- Carries one end of a spinning rotor and lets its sideways force be measured.
- Datum: the ways' plane; y = 0 under the rotor's axis, rear positive; u = 0 at the face toward the rotor.
- Bed: ways from y 270 to 380 on both sides, T-slots for M16 at y ±330, an 18 mm guide groove at y 47, 20 below the ways. The pedestal's sole carries the key for it, on two M6 at u 27 and 87, and four felt wipers, 104 x 6, for the ways.
- Travel shaft of 20 along y, at u 50 and 25.9 up, in bushes of 26, with a sprocket of 83 at y 0. Its boss on the front end needs two M4, 38 apart.
- Roller bridge: slides 50 vertically on a face at u 20, between lips 404.2 apart; M10 clamps at y ±160, 518 up at mid-stroke. M16 lift screw at u 28, y 0, in a pressed-in nut of 24 x 36.
- Force cell: presses forward from the rear at u 22.5, 408 up, with 2 kN, on a pressed-in anvil of 12; its housing stands on two posts of 18 and needs two M8, 314 and 350 up.
- Hold-down arch over the rotor's journal: hinge at the rear and catch at the front stand 607 up, each on two M5 at u 10, y ±138 and ±157.
- Load: 1770 N down at u 9, plus 245 N turning at up to 25 Hz. Sideways stiffness: 33 N/µm or more.
- 40 a year.

The top must yield sideways by micrometres while the rest stands still. A bolted joint could slip by as much, so base, core, legs and crossbar are one casting. Ductile iron suits the bending legs.

A slot parts the crossbar from the core and leaves two legs, 20 thick, 45 wide and 108 long above the shoulder. As ideal beams they give about 100 N/µm. The roots and holes lower that, but the cell adds its own stiffness.

The cell's housing is bolted to the core, through two 20 mm holes in the rear leg. The crossbar takes the lift screw, and two uprights 20 thick give the bridge its running face. A window 184 wide under the crossbar leaves room for a hand at the screw.

The base is 120 x 760 x 130, cored from below to long sides and a roof of 18. The walls beside the notch are 30, and the ends over the ways stay solid for 130. A notch 64 wide clears the sprocket. Sole, running faces, slots and bores are machined after casting.

The model, in CadQuery:

```python
"""Right pedestal."""

import math
import cadquery as cq

BED_H = 250
WAY_IN = 270
TRACK_Z = 230
GUIDE_Y = 47
GUIDE_W = 18
SLOT_Y = 330
SLOT_W = 18
CHAIN_PITCH = 15.875
CHAIN_Z = TRACK_Z + 8
SPROCKET_TEETH = 15
SPROCKET_R = SPROCKET_TEETH * CHAIN_PITCH / (2 * math.pi)
TICK_DEPTH = 0.3
BASE_L, BASE_HALF, BASE_H, BASE_RELIEF_H = 120, 380, 130, 7
BASE_WALL, BASE_CORE_YS = 18, (62, 250)
NOTCH_HALF, NOTCH_H, NOTCH_L = 32, 102, 98
FRAME_T, FRAME_HALF, FRAME_H = 45, 228, 453
SHOULDER_HALF, SHOULDER_H, GUSSET_T = 285, 269, 32
WINDOW_HALF, WINDOW_LOW = 92, 272
GAP_LOW, GAP_HIGH = 361, 377
FLEXURE_T, FLEXURE_SLOT, FLEXURE_LOW = 20, 12, 252
UPRIGHT_T, UPRIGHT_IN, UPRIGHT_OUT, UPRIGHT_H = 20, 125, 202, 607
BASE_BOLT_U, SOLE_CUT = 75, 5  # depth of the seats and the relief in the sole
GUIDE_KEY_U = 57
GUIDE_SCREW_PITCH = 60
GUIDE_PAD_US, GUIDE_PAD_YS = (10, 96), (26, BASE_CORE_YS[0])
WIPER_L = 104
WIPER_W = 6
WIPER_US = (7, 113)
WIPER_Y = 324
BASE_BOLT_SUNK, BASE_BOLT_SEAT_D, BASE_FILLET = 10, 32, 6
BASE_TIE_U, BASE_TIE_H = 42, 100  # M5 for the signal cable's saddle
CRANK_U = 50
CRANK_H = CHAIN_Z + SPROCKET_R - BED_H
BOSS_SCREW_PITCH = 38
BUSH_OD = 26
BRIDGE_LOW = 506
BRIDGE_H = 72
CLAMP_Y, CLAMP_H, CLAMP_SLOT = 160, 538, 10.5
LIFT_DOWN = 45
LIFT_UP = 5
LIFT_U = 28
LIFT_D = 16
LIFT_NUT_D = 24
LIFT_NUT_L = 36
LUG_SCREW_YS = (138, 157)
PICKUP_GAP = 3
PICKUP_SCREW_HS = (314, 350)
PICKUP_POST_HOLE = 20
CELL_H = 408
CELL_AT = 7
ANVIL_D = 12
ANVIL_L = 24
ANVIL_IN = ANVIL_L - PICKUP_GAP - CELL_AT
PITCH = {3: 0.5, 4: 0.7, 5: 0.8, 6: 1, 8: 1.25, 10: 1.5, 12: 1.75, 16: 2, 20: 2.5}
CORE = {3: 2.5, 4: 3.3, 5: 4.2, 6: 5, 8: 6.8, 10: 8.5, 12: 10.2, 16: 14}
CLEAR = {3: 3.4, 4: 4.5, 5: 5.5, 6: 6.6, 8: 9, 10: 11, 12: 13.5, 16: 17.5}
BOTH = (-1, 1)


def grid(xs, ys):
    return [(x, y) for x in xs for y in ys]


def pair(pitch, middle=0):
    return (middle - pitch / 2, middle + pitch / 2)


def mirrored(half):
    """A whole outline from the half that lies on the positive side."""
    return [*half, *((-a, b) for a, b in reversed(half))]


def middle(span):
    return sum(span) / 2


def extent(span):
    return abs(span[1] - span[0])


def block(xs, ys, zs):
    spans = (xs, ys, zs)
    return cq.Workplane(origin=tuple(middle(span) for span in spans)).box(*(extent(span) for span in spans))


def level(z):
    return cq.Workplane("XY", origin=(0, 0, z))


def upright(y):
    """A workplane across y; its normal is -y."""
    return cq.Workplane("XZ", origin=(0, y, 0))


def drill(d, plane, points, depth):
    """Rods to cut away; a negative depth runs against the plane's normal."""
    return plane.pushPoints(points).circle(d / 2).extrude(depth)


def tap(d, plane, points, depth):
    """Blind threads, with the core hole three pitches deeper."""
    core_depth = depth + math.copysign(3 * PITCH[d], depth)
    return drill(d, plane, points, depth).union(drill(CORE[d], plane, points, core_depth))


CORE_HALF = FRAME_HALF - FLEXURE_T - FLEXURE_SLOT
FLEXURE_R = FLEXURE_SLOT / 2 - 0.5
FLEXURE_CUT = mirrored([(CORE_HALF, GAP_LOW), (CORE_HALF, FLEXURE_LOW), (CORE_HALF + FLEXURE_SLOT, FLEXURE_LOW), (CORE_HALF + FLEXURE_SLOT, GAP_HIGH)])
CLAMP_SLOT_L = LIFT_UP + LIFT_DOWN + 10 + CLAMP_SLOT - math.sqrt(CLAMP_SLOT**2 - 10**2)  # its ends stop the bolts' square necks
CLAMP_SLOT_H, SCALE_INDEX_H = (h + (LIFT_UP - LIFT_DOWN) / 2 for h in (CLAMP_H, BRIDGE_LOW + BRIDGE_H / 2))


def pedestal_casting():
    """Base, gussets, frame and uprights in one piece; x is u."""
    # cored from below
    room = cq.Workplane().box(BASE_L - 2 * BASE_WALL, extent(BASE_CORE_YS), 2 * (BASE_H - BASE_WALL)).edges().fillet(12)

    casting = block((0, BASE_L), pair(2 * BASE_HALF), (0, BASE_H)).edges("|Z").fillet(BASE_FILLET)
    frame = (
        cq.Workplane("YZ")
        .polyline(mirrored([(SHOULDER_HALF, BASE_H), (SHOULDER_HALF, SHOULDER_H), (FRAME_HALF, SHOULDER_H), (FRAME_HALF, FRAME_H)]))
        .close()
        .extrude(FRAME_T)
        .edges(cq.selectors.BoxSelector((1, -FRAME_HALF - 1, SHOULDER_H - 1), (FRAME_T - 1, FRAME_HALF + 1, SHOULDER_H + 1)))
        .fillet(BASE_FILLET)
    )
    casting = casting.union(frame)
    for s in BOTH:
        gusset = (
            upright(s * SHOULDER_HALF)
            .polyline([(FRAME_T, BASE_H), (BASE_L - 8, BASE_H), (FRAME_T + 8, SHOULDER_H), (FRAME_T, SHOULDER_H)])
            .close()
            .extrude(s * GUSSET_T)
        )
        casting = casting.union(gusset)
        casting = casting.union(block((0, UPRIGHT_T), (s * UPRIGHT_IN, s * UPRIGHT_OUT), (FRAME_H, UPRIGHT_H)))

    reach = SHOULDER_HALF + 1
    gusset_in, gusset_mid = SHOULDER_HALF - GUSSET_T, (BASE_H + SHOULDER_H) / 2
    on_base = cq.selectors.BoxSelector((1, -reach, BASE_H - 1), (BASE_L - 1, reach, BASE_H + 1))
    beside_gussets = cq.selectors.BoxSelector((FRAME_T - 1, -gusset_in - 1, gusset_mid - 1), (FRAME_T + 1, gusset_in + 1, gusset_mid + 1))
    on_crossbar = cq.selectors.BoxSelector((1, -reach, FRAME_H - 1), (UPRIGHT_T + 1, reach, FRAME_H + 1))
    casting = casting.edges(on_base + beside_gussets + on_crossbar).fillet(BASE_FILLET)

    window = block((0, FRAME_T), pair(2 * WINDOW_HALF), (WINDOW_LOW, GAP_HIGH - 5)).edges("|X").fillet(8)
    relief = cq.Workplane("YZ").polyline(mirrored([(WAY_IN, 0), (WAY_IN - BASE_RELIEF_H, BASE_RELIEF_H)])).close().extrude(BASE_L)
    casting = casting.cut(window).cut(relief)
    casting = casting.union(block(GUIDE_PAD_US, GUIDE_PAD_YS, (0, BASE_RELIEF_H)))
    for s in BOTH:
        casting = casting.cut(room.translate((BASE_L / 2, s * middle(BASE_CORE_YS), 0)))
    return casting


def make_right_pedestal():
    """A slot parts the crossbar and its two leaf flexures from the rigid core."""
    flexure = (
        cq.Workplane("YZ")
        .polyline(FLEXURE_CUT)
        .close()
        .extrude(FRAME_T)
        .edges("|X")
        .filter(lambda edge: abs(edge.Center().z - GAP_LOW) > 1)
        .fillet(FLEXURE_R)
    )
    notch = block((0, NOTCH_L), pair(2 * NOTCH_HALF), (-NOTCH_HALF, NOTCH_H)).edges("|X and >Z").fillet(10)
    pedestal = pedestal_casting().cut(flexure).cut(notch)  # the notch is the sprocket's room

    clamp_slots = cq.Workplane("YZ").pushPoints(grid(pair(2 * CLAMP_Y), [CLAMP_SLOT_H])).slot2D(CLAMP_SLOT_L, CLAMP_SLOT, 90).extrude(UPRIGHT_T)
    pedestal = pedestal.cut(clamp_slots)
    pedestal = pedestal.cut(block((0, UPRIGHT_T), (-UPRIGHT_OUT, TICK_DEPTH - UPRIGHT_OUT), pair(1, SCALE_INDEX_H)))  # the index that the height scale is read by
    pedestal = pedestal.cut(block((0, BASE_L), pair(SLOT_W, -SLOT_Y), (0, SOLE_CUT)))  # relief over the front slot
    pedestal = pedestal.cut(block(GUIDE_PAD_US, pair(GUIDE_W, GUIDE_Y), (0, SOLE_CUT)))
    wipers = cq.Workplane("XY").pushPoints(grid(WIPER_US, pair(2 * WIPER_Y))).slot2D(WIPER_L, WIPER_W, 90).extrude(SOLE_CUT)
    pedestal = pedestal.cut(wipers)

    pedestal = pedestal.cut(tap(6, level(SOLE_CUT), grid(pair(GUIDE_SCREW_PITCH, GUIDE_KEY_U), [GUIDE_Y]), 13))
    for d, depth in ((CLEAR[16], BASE_H), (BASE_BOLT_SEAT_D, BASE_BOLT_SUNK)):
        pedestal = pedestal.cut(drill(d, level(BASE_H), grid([BASE_BOLT_U], pair(2 * SLOT_Y)), -depth))
    pedestal = pedestal.cut(drill(BUSH_OD, upright(-BASE_HALF), [(CRANK_U, CRANK_H)], -(BASE_HALF + BASE_CORE_YS[0] + 1)))
    pedestal = pedestal.cut(tap(4, upright(-BASE_HALF), grid(pair(BOSS_SCREW_PITCH, CRANK_U), [CRANK_H]), -10))
    pedestal = pedestal.cut(tap(5, upright(BASE_HALF), [(BASE_TIE_U, BASE_TIE_H)], 12))
    for d, depth in ((CLEAR[LIFT_D], FRAME_H - GAP_HIGH), (LIFT_NUT_D, LIFT_NUT_L)):
        pedestal = pedestal.cut(drill(d, level(FRAME_H), [(LIFT_U, 0)], -depth))
    pedestal = pedestal.cut(tap(5, level(UPRIGHT_H), grid([UPRIGHT_T / 2], [s * y for s in BOTH for y in LUG_SCREW_YS]), -12))

    pickup_screws = grid([FRAME_T / 2], PICKUP_SCREW_HS)
    pedestal = pedestal.cut(drill(PICKUP_POST_HOLE, upright(FRAME_HALF), pickup_screws, FLEXURE_T))  # the pickup's posts pass the flexure without touching it
    pedestal = pedestal.cut(tap(8, upright(CORE_HALF), pickup_screws, 18))
    pedestal = pedestal.cut(drill(ANVIL_D, upright(FRAME_HALF), [(FRAME_T / 2, CELL_H)], ANVIL_IN))
    return pedestal


result = make_right_pedestal()
```
